One rotor of a folding quadcopter, with its motor, hangs on this arm; 200,000 are needed a year. With x from the hinge axis and heights from the ground, the hinge is a 4.2 mm post in a slot from 15.5 to 22.9 mm high, and the arm folds 120° anticlockwise seen from above. Open, it stops on a wall end at x 3.4 to 4 mm, leaning 25°, and a sprung nose, 230° anticlockwise from the open arm, with a 0.4 mm tip and flanks of 65° and 40° holds it at either end. The rotor's 2 mm shaft stands at x 32 in two bushes of 4 × 2.5 mm, with an 18.5 mm gear wheel below 12.1 mm; the motor, 8.5 × 20 mm, stands at x 21.2 from 11.8 mm up, sheds 1.4 W and has leads at its top. Blades pass at 38 mm. A cover closes it from below with 1.4 mm screws at x 13.2 and 45 (the first also holds a 1.1 mm lamp lens in the bar's mouth), a guard clips to its outer end, and a hand may press 20 N on it.

Gear distance, shaft and hinge must all agree, so the arm is one ABS moulding, open below: eye, bar, drum and motor tower.

- **Bar:** an upturned channel, 9.2 × 7.2 mm, hides the leads. With 20 N pressed 5 mm outside the rotor's shaft it sees about 22 MPa next to the slot.
- **Eye:** 4.36 mm bore. Two notches 0.6 mm deep take the nose. Its underside is cut back on the folding side so that the leads pass the post; this is the spot to test.
- **Shaft:** a 6.8 mm tube holds the bushes 14 mm apart. Narrow ribs in their seats crush, so the tube is hardly strained.
- **Motor:** a band at the top and three ribs grip the can and leave it bare between. Slots in the tower and vents in the drum's deck let propeller wash past it. The leads arch under the tower's roof and run down a duct.
- **Guard:** a 1.4 mm ledge at the outer end.

CAD program (build123d, mm):

```python
"""Arm A. The origin is on the ground under the rotor's shaft, x outward; the hinge axis is at x = -32."""

import math
from functools import cache
from build123d import *

ARM_LENGTH = 32
FOLD = 120                                      # the arms then lie along the body, pod to pod
WALL = 1.3
DRAFT, RIB_DRAFT, PLAY, LEAD_IN = 1.5, 0.7, 0.2, 0.3
SEAM = 15.5
SHOULDER = [(4, 5.4, 0.3), (0, 7.1, 0.8), (-25, 9.4, 0)]
SHOULDER_CEILING = 22.9
SMALL_BOSS_D = 3.2
SMALL_PILOT_D = 1.1
PIN_D, PIN_PLAY, EYE_LOW = 4.2, 0.16, 17.3      # the eye turns on a post of the lower shell, which a boss of the upper one continues
STOP_LEAN = 25                                  # a step in the open arm butts on the end of the shoulder's wall, and presses along it
THROAT_X, SKIRT_Y = 2.2, -2.4
DETENT_ANGLE = 230
NOTCH_DEPTH = 0.6
OPEN_FLANK = 65
FOLDED_FLANK = 40
NOSE_LAND = 0.4
ARM_LOW, ARM_TOP, ARM_HALF = SEAM + PLAY / 2, SHOULDER_CEILING - PLAY / 2, 4.6
ARM_DRAFT = 1
CHANNEL_HALF, CHANNEL_TOP = 3.2, ARM_TOP - WALL
POD_R, POD_CORNER, POD_BACK = 12.8, (-15, 7.6), -18
POD_LOW, POD_RIM, PLATFORM, PLATFORM_R, POD_BLEND = 9.4, 26.7, 29, 3.9, 1
SPOKES, SPOKE_ANGLE = 8, 22
DECK_VENTS = [*[(turn, 4.5, 7.7, 1.9) for turn in (-90, -45, 0, 45, 90)], *[(turn, 7, 11, 3) for turn in (-135, 135)]]
LEDGE_R, LEDGE_OUT, LEDGE_T, LUG_OUT = 10.9, 14, 1.4, 15.1     # the guard clips on here
TIP_SCREW, ROOT_SCREW = 13, -18.8
TOWER_D, TOWER_TOP, TOWER_DOME, SLOT_W, SLOT_IN = 10.7, 35.7, 1.7, 2.8, 3
LEAD_ROOM = 2.8
LEAD_ROOM_D = 7.2
DUCT_HALF = 1.1
DUCT_OUT = -16.2
MOTOR_BAND, MOTOR_RIBS = 2, (-125, 0, 125)
TUBE_D, TUBE_LOW, TUBE_BORE = 6.8, 12.5, 3.1    # each bush is trapped between a shoulder in it and the washer or the sleeve
LENS_T = 1.1
MODULE = 0.4
PINION_TEETH = 9
GEAR_TEETH = 45
MOTOR_X = -MODULE * (PINION_TEETH + GEAR_TEETH) / 2
MOTOR_D = 8.5
MOTOR_L = 20
MOTOR_Z = 11.8
BUSH_D = 4
BUSH_H = 2.5
GRIP = 0.06                                     # interference of metal on a knurl or on crush ribs
BUSH_RIBS, BUSH_RIB_W = 6, 0.2                  # they yield, so that the tube keeps no hoop strain to speak of


def tan(degrees):
    return math.tan(math.radians(degrees))


def polar(r, degrees):
    return r * math.cos(math.radians(degrees)), r * math.sin(math.radians(degrees))


def outline(corners, z, inset=0.0):
    """A level face inside an anticlockwise polygon of (x, y, corner radius)."""
    points = []
    for before, here, after in zip(corners[-1:] + corners, corners, corners[1:] + corners):
        a, b = ((Vector(q[:2]) - Vector(p[:2])).normalized() for p, q in ((before, here), (here, after)))
        points.append(Vector(here[:2]) + Vector(-a.Y - b.Y, a.X + b.X) * (inset / (1 + a.dot(b))))
    with BuildSketch() as sketch:
        Polygon(*points, align=None)
        for point, corner in zip(points, corners):
            if corner[2]:
                fillet(sketch.vertices().sort_by_distance(point)[0], corner[2])
    return sketch.face().moved(Location((0, 0, z)))


def ruled(*faces):
    with BuildPart() as solid:
        loft(faces, ruled=True)
    return solid.part


def prism(corners, z0, z1, draft=0.0, inset=0.0):
    """The outline at z0, narrowing by its draft toward z1."""
    return ruled(outline(corners, z0, inset), outline(corners, z1, inset + abs(z1 - z0) * tan(draft)))


def block(x0, x1, y0, y1, z0, z1, draft=0.0):
    (x0, x1), (y0, y1) = sorted((x0, x1)), sorted((y0, y1))
    return prism([(x0, y0, 0), (x1, y0, 0), (x1, y1, 0), (x0, y1, 0)], z0, z1, draft)


def turned(*profile):
    """A solid of revolution about z through (radius, z) points."""
    with BuildPart() as solid:
        with BuildSketch(Plane.XZ):
            Polygon(*profile, align=None)
        revolve(axis=Axis.Z)
    return solid.part


def pin(d, z0, z1, draft=RIB_DRAFT, at=(0, 0)):
    """A boss or core pin of diameter d at z0, narrowing toward z1."""
    return turned((0, z0), (d / 2, z0), (d / 2 - abs(z1 - z0) * tan(draft), z1), (0, z1)).moved(Location(at))


def lead_in(d, z, inward, at=(0, 0)):
    """The chamfer at the mouth of a hole that runs up (inward = 1) or down (-1) from z."""
    return turned((0, z), (d / 2 + LEAD_IN, z), (d / 2 - LEAD_IN, z + 2 * inward * LEAD_IN), (0, z + 2 * inward * LEAD_IN)).moved(Location(at))


def vent(turn, start, end, width, z0, z1):
    """A radial slot, narrowing toward z1."""
    r = 0.35 * width
    return prism([(start, -width / 2, r), (end, -width / 2, r), (end, width / 2, r), (start, width / 2, r)], z0, z1, DRAFT).rotate(Axis.Z, turn)


def sector(r, start, end, z0, z1):
    return prism([(0, 0, 0), *[(*polar(r, start + (end - start) * k / 3), 0) for k in range(4)]], z0, z1)


def on_stop(y):
    """A point of the face where the open arm meets the shoulder's wall."""
    return SHOULDER[0][0] - (ARM_HALF + y) * tan(STOP_LEAN), y


def bar_plan(z, half):
    """An arm's bar about the hinge: round at the eye, with the step that stops it."""
    end = ARM_LENGTH + POD_BACK + 2
    lever, facing = Vector(on_stop(0)).dot(Vector(polar(1, STOP_LEAN))), STOP_LEAN
    root = polar(half, facing - math.degrees(math.acos(lever / half)))
    with BuildSketch() as plan:
        with BuildLine():
            ThreePointArc((0, half), (-half, 0), root)
            Polyline(root, on_stop(-half), (end, -half), (end, half), (0, half))
        make_face()
    return plan.face().moved(Location((0, 0, z)))


def vee(tip, out):
    """The flanks of the detent's nose, or of its notch, from the land at x = tip to x = out."""
    land = NOSE_LAND / 2
    return [(out, land + (out - tip) / tan(FOLDED_FLANK)), (tip, land), (tip, -land), (out, -land - (out - tip) / tan(OPEN_FLANK))]


def pod_plan(z, inset=0.0):
    """A drum, drawn out toward the arm round the motor."""
    r, (x, y) = POD_R - inset, (POD_CORNER[0] + 0.8 * inset, POD_CORNER[1] - 0.85 * inset)
    touch = math.degrees(math.atan2(y, x) - math.acos(r / math.hypot(x, y)))
    with BuildSketch() as plan:
        with BuildLine():
            ThreePointArc(polar(r, -touch), (r, 0), polar(r, touch))
            Line(polar(r, touch), (x, y))
            ThreePointArc((x, y), (POD_BACK + inset, 0), (x, -y))
            Line((x, -y), polar(r, -touch))
        make_face()
        fillet(plan.vertices().group_by(Axis.X)[0], 1.5)
    return plan.face().moved(Location((0, 0, z)))


@cache
def pod_room(grow=0.0):
    lean = (POD_RIM - POD_LOW) * tan(ARM_DRAFT)
    return ruled(pod_plan(POD_LOW - 1, WALL - 0.1 - grow), pod_plan(POD_RIM - WALL + grow, WALL - 0.1 + lean - grow))


@cache
def motor_seat():
    """The bore that grips the can, by a band at its top and three crush ribs, and the room and the duct for its leads."""
    top, r = MOTOR_Z + MOTOR_L, (MOTOR_D - GRIP) / 2
    band, low = top - MOTOR_BAND, TUBE_LOW - 1
    rib = lambda z, half: outline([(r, 0.1, 0), (r, -0.1, 0), (r + 0.5, -half, 0), (r + 0.5, half, 0)], z)
    with BuildPart() as seat:
        add(turned((0, low), (r + (band - low) * tan(ARM_DRAFT), low), (r, band), (r, top), (0, top)))
        add([ruled(rib(low, 0.4), rib(POD_RIM, 2)).rotate(Axis.Z, turn) for turn in MOTOR_RIBS], mode=Mode.SUBTRACT)
        add(lead_in(MOTOR_D, TUBE_LOW, 1))
        add(pin(LEAD_ROOM_D, top - 1, top + LEAD_ROOM, DRAFT))
        add(block(DUCT_OUT - MOTOR_X - 0.1, -2, -DUCT_HALF - 0.1, DUCT_HALF + 0.1, POD_RIM - WALL - 1, top + LEAD_ROOM, RIB_DRAFT))
    return seat.part.moved(Location((MOTOR_X, 0)))


def bush_seat(z):
    """A clear bore with narrow crush ribs."""
    r = (BUSH_D - GRIP) / 2
    rib = prism([(r, BUSH_RIB_W / 2, 0), (r, -BUSH_RIB_W / 2, 0), (r + 0.2, -BUSH_RIB_W / 2 - 0.2, 0), (r + 0.2, BUSH_RIB_W / 2 + 0.2, 0)], z - 1, z + BUSH_H + 1)
    with BuildPart() as seat:
        add(pin(BUSH_D + 0.08, z, z + BUSH_H, 0))
        with PolarLocations(0, BUSH_RIBS):
            add(rib, mode=Mode.SUBTRACT)
    return seat.part


def bar_blend():
    """The hollow blend between the bar and the pod's back, on top and down both sides."""
    (x, y), r = POD_CORNER, POD_BLEND
    radius = ((x - POD_BACK) ** 2 + y ** 2) / (2 * (x - POD_BACK))
    centre, lean = POD_BACK + radius, (ARM_TOP - ARM_LOW) * tan(ARM_DRAFT)

    def sides(z, inset):
        half, reach = ARM_HALF - inset + r, radius - inset + r
        hub = Vector(centre - math.sqrt(reach ** 2 - half ** 2), half)
        inward = (Vector(centre, 0) - hub).normalized()
        arc = [hub + way.normalized() * r for way in (Vector(0, -1), Vector(0, -1) + inward, inward)]
        with BuildSketch() as plan:
            with BuildLine():
                ThreePointArc(*arc)
                Polyline(arc[2], arc[2] + inward * 0.5, (arc[2].X, ARM_HALF - 0.8), (hub.X, ARM_HALF - 0.8), arc[0])
            make_face()
        return plan.face().moved(Location((0, 0, z)))

    with BuildPart() as blend:
        with BuildSketch(Plane.XZ):
            with BuildLine():
                RadiusArc((radius + r, ARM_TOP), (radius - 0.05, ARM_TOP + r), 1.05 * r)
                Polyline((radius - 0.05, ARM_TOP + r), (radius - 0.5, ARM_TOP + r), (radius - 0.5, ARM_TOP), (radius + r, ARM_TOP))
            make_face()
        revolve(axis=Axis.Z)
        add(block(-radius - 2, 0, 0.05 - ARM_HALF, ARM_HALF - 0.05, ARM_TOP, POD_RIM, DRAFT), mode=Mode.INTERSECT)
    side = ruled(sides(ARM_TOP, 0.02), sides(ARM_LOW, lean + 0.02))
    return [blend.part.moved(Location((centre, 0))), side, side.mirror(Plane.XZ)]


@cache
def arm_body():
    """Bar, eye, pod and motor tower in one moulding, open below; it folds anticlockwise."""
    eye, deck = Location((-ARM_LENGTH, 0)), POD_RIM - WALL
    lean = (ARM_TOP - POD_LOW) * tan(ARM_DRAFT)
    with BuildPart() as spokes:
        for k in range(SPOKES):
            at = (k + 0.5) * 360 / SPOKES
            add(sector(POD_R, at - SPOKE_ANGLE / 2, at + SPOKE_ANGLE / 2, POD_RIM - 0.5, PLATFORM).moved(Location((*polar(1, at), 0))))
        add(turned((0, POD_RIM - 0.5), (POD_R - 0.9, POD_RIM - 0.5), (POD_R - 0.9, POD_RIM + 0.05), (PLATFORM_R - 0.2, PLATFORM - 0.3), (0, PLATFORM - 0.3)), mode=Mode.INTERSECT)
        add(ruled(pod_plan(POD_RIM - 1, 0.7), pod_plan(PLATFORM, 0.7)), mode=Mode.INTERSECT)
    with BuildPart() as duct:
        half, out = DUCT_HALF + 1.15, DUCT_OUT - 1.15
        add(prism([(out, -half, 1.4), (MOTOR_X - 1, -half, 1.4), (MOTOR_X - 1, half, 1.4), (out, half, 1.4)], deck + 0.5, TOWER_TOP, ARM_DRAFT))
        fillet(duct.faces().sort_by(Axis.Z)[-1].edges(), 0.9)
    with BuildPart() as tower:
        add(pin(TOWER_D, deck + 0.5, TOWER_TOP, RIB_DRAFT, (MOTOR_X, 0)))
        fillet(tower.faces().sort_by(Axis.Z)[-1].edges(), TOWER_DOME)
        add(duct.part)
        for turn in (45, 135, 225, 315):
            slot = prism([(SLOT_IN, -SLOT_W / 2, 1), (TOWER_D, -SLOT_W / 2, 0), (TOWER_D, SLOT_W / 2, 0), (SLOT_IN, SLOT_W / 2, 1)], PLATFORM + 0.1, TOWER_TOP + 1, -2)
            add(slot.moved(Pos(MOTOR_X, 0) * Rot(0, 0, turn)), mode=Mode.SUBTRACT)
    with BuildPart() as hollow:     # about the hinge: the channel, the leads' way under the eye and the bore
        end, half, bore = ARM_LENGTH + POD_BACK + 2.4, CHANNEL_HALF + 0.2, PIN_D + PIN_PLAY
        add(prism([(end, -half, 0), (end, half, 0), (THROAT_X - 0.7, half, 0), (3.2, 1.3, 0), (3.2, -1.5, 0), (5.5, -half, 0)], POD_LOW - 1, CHANNEL_TOP, 0.9))
        way = [(4, -1.2), (4, CHANNEL_HALF), (THROAT_X, CHANNEL_HALF), (THROAT_X - 0.6, 3.8), (THROAT_X - 0.6, 6), (-6, 6), (-6, -6), (-1, -6), (-1, SKIRT_Y), (1.6, SKIRT_Y)]
        add(prism([(*at, 0) for at in way], ARM_LOW - 1, EYE_LOW, ARM_DRAFT))
        add(turned((0, EYE_LOW - 0.2), (bore / 2 + LEAD_IN, EYE_LOW - 0.2), (bore / 2 + LEAD_IN, EYE_LOW), (bore / 2 + 0.05, EYE_LOW + LEAD_IN), (bore / 2, ARM_TOP - LEAD_IN), (bore / 2 + LEAD_IN, ARM_TOP), (0, ARM_TOP)))
    notch = prism([(*at, 0) for at in vee(ARM_HALF - NOTCH_DEPTH + 0.02, ARM_HALF + 0.5)], ARM_TOP + 1, ARM_LOW - 1, -0.5)
    with BuildPart() as arm:
        add(ruled(pod_plan(POD_LOW, lean), pod_plan(ARM_TOP), pod_plan(POD_RIM - 0.3, 0.12), pod_plan(POD_RIM, 0.4)))
        add(ruled(bar_plan(ARM_TOP, ARM_HALF), bar_plan(ARM_LOW, ARM_HALF - (ARM_TOP - ARM_LOW) * tan(ARM_DRAFT))).moved(eye))
        add(bar_blend())
        add(pin(2 * LEDGE_R, ARM_TOP - LEDGE_T / 2, ARM_TOP + LEDGE_T / 2, 0, (LEDGE_OUT - LEDGE_R, 0)))
        add(prism([(TIP_SCREW, -1.6, 0), (LUG_OUT, -1.6, 0.8), (LUG_OUT, 1.6, 0.8), (TIP_SCREW, 1.6, 0)], ARM_TOP, ARM_TOP - 1.5, ARM_DRAFT))
        add(spokes.part)
        with BuildSketch(Plane.XY.offset(deck + 0.5)):
            SlotCenterPoint((MOTOR_X / 2 + 0.5, 0), (0, 0), 2 * PLATFORM_R)
        extrude(amount=PLATFORM - deck - 0.5, taper=3)
        add(tower.part)
        add(pod_room(), mode=Mode.SUBTRACT)
        add(pin(SMALL_BOSS_D, POD_LOW, ARM_TOP - 0.2, -0.5, (TIP_SCREW, 0)))
        add(pin(TUBE_D, TUBE_LOW, deck + 0.5, -DRAFT))
        add(block(MOTOR_X + 3.5, -2.5, -0.65, 0.65, deck + 0.5, TUBE_LOW, RIB_DRAFT))      # this web sets the gears' distance
        for side in (-1, 1):                        # the bar's walls run on, and press the can against it
            add(block(POD_BACK + 1.3, MOTOR_X - 1.8, side * (CHANNEL_HALF - 0.15), side * ARM_HALF, deck + 0.5, TUBE_LOW, RIB_DRAFT))
        add([hollow.part.moved(eye), *(notch.moved(eye * Rot(0, 0, turn)) for turn in (DETENT_ANGLE, DETENT_ANGLE - FOLD))], mode=Mode.SUBTRACT)
        add([vent(*slot, PLATFORM, deck - 0.2) for slot in DECK_VENTS], mode=Mode.SUBTRACT)
        add(pin(SMALL_BOSS_D - 0.2, ARM_LOW + LENS_T, CHANNEL_TOP + 0.5, -RIB_DRAFT, (ROOT_SCREW, 0)))
        add(motor_seat(), mode=Mode.SUBTRACT)
        add(pin(TUBE_BORE, TUBE_LOW, PLATFORM, ARM_DRAFT), mode=Mode.SUBTRACT)
        add([bush_seat(TUBE_LOW), bush_seat(PLATFORM - BUSH_H)], mode=Mode.SUBTRACT)
        add([lead_in(BUSH_D, TUBE_LOW, 1), lead_in(BUSH_D, PLATFORM, -1)], mode=Mode.SUBTRACT)
        add(pin(SMALL_PILOT_D + 0.07, POD_LOW, POD_LOW + 8, 0.5, (TIP_SCREW, 0)), mode=Mode.SUBTRACT)
        add(pin(SMALL_PILOT_D + 0.05, ARM_LOW + LENS_T, CHANNEL_TOP, 0.5, (ROOT_SCREW, 0)), mode=Mode.SUBTRACT)
    return arm.part


result = arm_body()
```
